- Function: pass the pull of a lock nut on to the end of a gear hob on its arbor.
- Datum: the hob's end face, distances outward.
- Arbor: 32 mm seat up to 6 mm, then a relief, then M30 x 1.5 thread from 9 to 30 mm.
- Nut: 45 mm across, 12 mm long; it must sit fully on the thread.
- Hob's end face: 62 mm across, bore 32 mm.
- A bearing housing begins at 35 mm.
- The set turns at up to 4,500 rpm, and any tilt of the faces bends the arbor.
- Taken off at each hob change, so the faces must resist dents.
- Dry chips. Quantity: 60 a year.

The nut cannot climb onto the 32 mm seat, so something must bridge the gap between thread and hob. With 12 mm of length the nut sits from 12 to 24 mm, wholly on the thread, with 3 mm left for tightening. A ring under 9 mm would leave the nut partly off the thread.

The bore is 32.05 mm, a close sliding fit on the last 6 mm of the seat, which centres the ring. The outside is 48 mm: a little more than the nut, so its whole face bears, and well inside the hob's end face.

Parallel faces matter most. The ring is turned from tube, case hardened so that handling does not raise dents, and ground. Small 0.5 mm chamfers keep burrs off the faces.

The part in FreeCAD (millimetres):

```python
"""Hob spacer.

The origin lies on the axis at the middle of the hob: the hob's end face is at z = -100, and outward is -z.
"""

import FreeCAD as App
import Part
from FreeCAD import Vector

HOB_LONG = 200
HOB_BORE = 32
inside = HOB_BORE + 0.05
outside = 48
start = -HOB_LONG / 2 - 12
end = -HOB_LONG / 2

spacer = Part.makeCylinder(outside / 2, end - start, Vector(0, 0, start))
spacer = spacer.cut(Part.makeCylinder(inside / 2, end - start + 2, Vector(0, 0, start - 1)))

# a chamfer on each square corner, outside and in the bore
rims = [e for e in spacer.Edges if isinstance(e.Curve, Part.Circle)]
spacer = spacer.makeChamfer(0.5, rims)

result = spacer
Part.show(result)
```
